An electrician removes this lid to connect a valve actuator to the mains, so it must come off and go back many times and still keep out water jets. It closes a terminal box. From the centre of the four M5 screw threads, these lie at ±44.5 and ±34.5 mm. The box's rim is 101 mm long and tapers from 85 to 81.5 mm in width; its opening is 93 x 74.5. The threads stand in bosses in the opening's corners, which are level with the rim and reach 5.8 mm inward from the threads' axes. A soft gasket lies on the rim and the bosses and closes round each screw. The terminals end 8.6 mm below the lid's seat, and eight cores from two cables must bend over them, for which at least 15 mm of free height is wanted. Nothing outside limits the lid up to 20 mm from its seat. It must be stiff enough to press the gasket evenly, and it has to be earthed. Surroundings: up to 50 °C. 3,000 are made a year.

Earthing asks for metal, and the volume pays for a die, so the lid is cast in A380. Its outline repeats the rim's taper, so the edges line up all round.

The wires need height. The lid is 13.5 mm high with a 3 mm top, which gives a room 10.5 deep. With the 8.6 below the seat, 19 mm stay free above the terminals.

At the corners the lid steps down to 6 mm in open notches. The screws clamp there on solid metal, close to the gasket, and their heads stay below the top face. They also earth the lid, which the gasket parts from the box, so the notches' floors must stay free of paint under the screws' spring washers. The inner room bends round these notches, which keeps the walls even and the screw holes outside the wiring space.

The holes are Ø5.6, formed by tapered core pins. The outer walls have 2° of draft and the inner ones 3°, and the top edge is rounded by 3.4 mm, which helps filling and holds paint better than a sharp edge.

CAD program (build123d, mm):

```python
"""Wiring cover. Its seat is at z = 0; the centre of the four screws lies at x = -4.5, y = -1.5."""

import math
from collections import namedtuple
from build123d import *

Holes = namedtuple("Holes", "at top d depth")  # places on a face, the face's height, diameter, depth
TOP = Plane.XY
CUT = Mode.SUBTRACT


def grid(us, vs):
    return [(u, v) for u in us for v in vs]


H_FRONT = 55
H_BACK = 46
H_END = 88
WALL, DRAFT, SLIDE_DRAFT = 4, 1, 2
BOX_Z = (-44, 41)
BOX_TAPS = Holes(grid((-49, 40), (-36, 33)), H_END, 5, 14)
BOX_ROOM = ((WALL - H_FRONT, H_BACK - WALL), (-38.5, 36))
FLANGE_T = 6
SKIN = 3
LID_H = 13.5
BOX_TAPER = (H_FRONT + H_BACK) * math.tan(math.radians(DRAFT))
LID_OUTLINE = [(-H_FRONT, BOX_Z[0], 4), (H_BACK, BOX_Z[0] + BOX_TAPER, 4), (H_BACK, BOX_Z[1] - BOX_TAPER, 4), (-H_FRONT, BOX_Z[1], 4)]


def rounded(corners):
    """The face within corners (u, v, radius)."""
    with BuildSketch() as shape:
        Polygon(*[c[:2] for c in corners], align=None)
        for u, v, radius in [c for c in corners if c[2]]:
            fillet(shape.vertices().sort_by_distance((u, v))[0], radius)
    return shape.sketch


def oblong(us, vs, radius):
    (u0, u1), (v0, v1) = sorted(us), sorted(vs)
    return rounded([(u0, v0, radius), (u1, v0, radius), (u1, v1, radius), (u0, v1, radius)])


def drafted(shape, side, start, end, angle=SLIDE_DRAFT, edge=0, mode=Mode.ADD):
    """A pad or pocket that narrows from height start to height end, with its far edge rounded."""
    base = Plane(side.offset(start).origin, z_dir=side.z_dir * (end - start))
    along = Axis(base.origin, base.z_dir)
    with BuildPart() as pad:
        extrude(side.offset(start) * shape, abs(end - start), dir=base.z_dir)
        draft(pad.faces().filter_by(along, reverse=True), base, angle)
        if edge:
            fillet(pad.edges().group_by(along)[-1], edge)
    add(pad.part, mode=mode)


def core_pins(side, *sets, angle=3):
    """Pins that form holes, d across at the top and wider toward their feet."""
    slope = math.tan(math.radians(angle))
    return [side * Pos(*p, h.top - h.depth) * Solid.make_cone(h.d / 2 + slope * h.depth, h.d / 2, h.depth) for h in sets for p in h.at]


def cover_holes(taps):
    return Holes(taps.at, FLANGE_T, taps.d + 0.6, FLANGE_T)


def screw_notch(u, v, reach, corner=True):
    """The room round a cover's screw, open to the nearest edge or corner."""
    du, dv = math.copysign(1, u), math.copysign(1, v)
    return oblong((u - du * reach, u + du * (30 if corner else reach)), (v - dv * reach, v + dv * 30), reach - 0.5)


with BuildPart() as cover:
    drafted(rounded(LID_OUTLINE), TOP, 0, LID_H, edge=3.4)
    for u, v in BOX_TAPS.at:
        drafted(screw_notch(u, v, 5.8), TOP, LID_H + 1, FLANGE_T, 3, 0.6, CUT)
    with BuildPart(mode=CUT):
        drafted(oblong(*BOX_ROOM, 4), TOP, 0, LID_H - SKIN, 3, 1.5)
        for u, v in BOX_TAPS.at:
            drafted(screw_notch(u, v, 5.3 + 2.5), TOP, 0, LID_H, -3, mode=CUT)
    add(core_pins(TOP, cover_holes(BOX_TAPS)), mode=CUT)

result = cover.part
```
